In a toy robot, this gear passes the drive from a clutch pinion to the shaft that moves the limbs. All places are along its axis, from the near end of the pinion's teeth.

- Pinion: 10 teeth, module 0.5, shifted out by 0.25 module, 8.05 mm away. Teeth from 0 to 3.4 mm, then a disc of 4 mm radius.
- Driven gear: 20 teeth, same module and shift, 10.55 mm away. Teeth from 0.2 to 3.5 mm, then a flange of 5.7 mm radius.
- Below 0, a wheel sweeps to 1.4 mm from the axis.
- Beyond 4.4 mm, a moving rod comes to 2.4 mm from the axis.
- The housing's face stands at 6.7 mm.
- It is carried by a 2 mm steel shaft that turns in the housing.
- The pinion turns at 150 rpm and gives at most 40 mN m before its clutch slips.
- 100,000 a year, greased.

The direction and ratio between the two neighbours don't depend on this gear's tooth count, but their centres do: 22 teeth of module 0.5 fit both distances. Since both mates are shifted out by 0.25 module, this one is shifted in by the same amount.

The clutch lets through 40 mN m at a pitch radius of 2.5 mm, or 16 N. A face of 2.8 mm with a form factor of 0.33 would see 16/(2.8 × 0.5 × 0.33) = 35 MPa, but that factor is for a standard tooth with a rounded root. With sharp corners, this tooth would narrow to 0.71 mm at its root. A load at its tip puts 15.2 N across it, 1.04 mm above the root: 6 × 15.2 × 1.04/(2.8 × 0.71²) = 67 MPa. Moulded acetal yields at about 65 MPa, so a sharp root is too weak. The tooth roots are therefore rounded to 0.2 mm. The mates' tips clear this: they stop 0.17 mm short of the root, where the rounding has all but run out. The weakest section is then 0.74 mm thick and 0.92 mm below the load, and sees 6 × 15.2 × 0.92/(2.8 × 0.74²) = 55 MPa, which acetal bears for the moments when the clutch slips. That width leaves 0.3 mm to the disc beside the pinion's teeth and 0.4 mm to the flange.

A gear only 2.8 mm wide would sit poorly on its shaft, so a sleeve lengthens the bore to 6.1 mm. It can stand on one side only, because the wheel on the other leaves room for the bare shaft. At 4 mm diameter it clears the rod. The 1.95 mm bore is a press fit with a lead-in. If the gear ever creeps, the sleeve's end meets the housing after 0.3 mm.

CAD program (FreeCAD, mm):

```python
"""Idler. z = 0 is the near end of its own teeth, 0.3 mm beyond the brief's datum.
IDLER_X and ROD_X are places in the toy, where the brief's datum lies at 3.2."""

import math
import FreeCAD as App
import Part
from FreeCAD import Vector

DEEP_DRAFT = 0.6
PRESS = 0.05
SHAFT = 2
MODULE = 0.5
BACKLASH = 0.08
SMALL_TEETH = 10
IDLER_TEETH = 22
SHIFT = 0.25  # the small gears are shifted out, their wheels in
TOOTH_ROOT = 0.2  # radius at the roots of the teeth: with sharp corners they would yield before the clutch slips


def polar(centre, radius, angle):
    return centre + Vector(radius * math.cos(math.radians(angle)), radius * math.sin(math.radians(angle)), 0)


IDLER_X = 3.5
IDLER_FACE = 2.8
ROD_X, ROD_THICK = 8.6, 2


def post(d, start, end, draft):
    """A round boss of diameter d at start, with draft."""
    r = d / 2 - math.tan(math.radians(draft)) * (end - start)
    return Part.makeCone(d / 2, r, end - start, Vector(0, 0, start))


def hole(d, start, end, lead):
    """A hole from start to end, with a lead-in at its mouth."""
    profile = [(0, start), (d / 2 + lead, start), (d / 2, start + lead), (d / 2, end), (0, end), (0, start)]
    face = Part.Face(Part.makePolygon([Vector(r, 0, h) for r, h in profile]))
    return face.revolve(Vector(0, 0, 0), Vector(0, 0, 1), 360)


def teeth(count, shift, start, end):
    """Involute teeth of 20 degrees, the first on +x."""
    angle = math.radians(20)
    involute = lambda a: math.tan(a) - a
    pitch = MODULE * count / 2
    base, root = pitch * math.cos(angle), pitch - MODULE * (1.25 - shift)
    tip = pitch + MODULE * (shift + (0.95 if count <= SMALL_TEETH else 1))
    half = (math.pi / 2 + 2 * shift * math.tan(angle)) / count - BACKLASH / pitch / 4 + involute(angle)
    centre = Vector(0, 0, start)
    flank = lambda r, k, way: polar(centre, r, 360 * k / count + way * math.degrees(half - involute(math.acos(min(base / r, 1)))))
    radii = [max(base, root), (max(base, root) + tip) / 2, tip]
    outline = []
    for k in range(count):
        outline.append(Part.Arc(*[flank(r, k, -1) for r in radii]).toShape())
        outline.append(Part.LineSegment(flank(tip, k, -1), flank(tip, k, 1)).toShape())
        outline.append(Part.Arc(*[flank(r, k, 1) for r in reversed(radii)]).toShape())
        gap = [flank(r, *side) for r, side in ((base, (k, 1)), (root, (k, 1)), (root, (k + 1, -1)), (base, (k + 1, -1))) if r >= root]
        outline += Part.makePolygon(gap).Edges
    return Part.Face(Part.Wire(outline)).extrude(Vector(0, 0, end - start))


idler = teeth(IDLER_TEETH, -SHIFT, 0, IDLER_FACE)
deep = MODULE * (IDLER_TEETH / 2 - 1)  # only the roots' corners lie within this radius
corners = [
    e for e in idler.Edges
    if abs(e.CenterOfMass.z - IDLER_FACE / 2) < 0.01 and math.hypot(e.CenterOfMass.x, e.CenterOfMass.y) < deep
]
idler = idler.makeFillet(TOOTH_ROOT, corners)
idler = idler.fuse(post(4, IDLER_FACE, ROD_X + ROD_THICK / 2 - IDLER_X, DEEP_DRAFT)).removeSplitter()
idler = idler.cut(hole(SHAFT - PRESS, 0, 7, lead=0.3))

result = idler
Part.show(result)
```
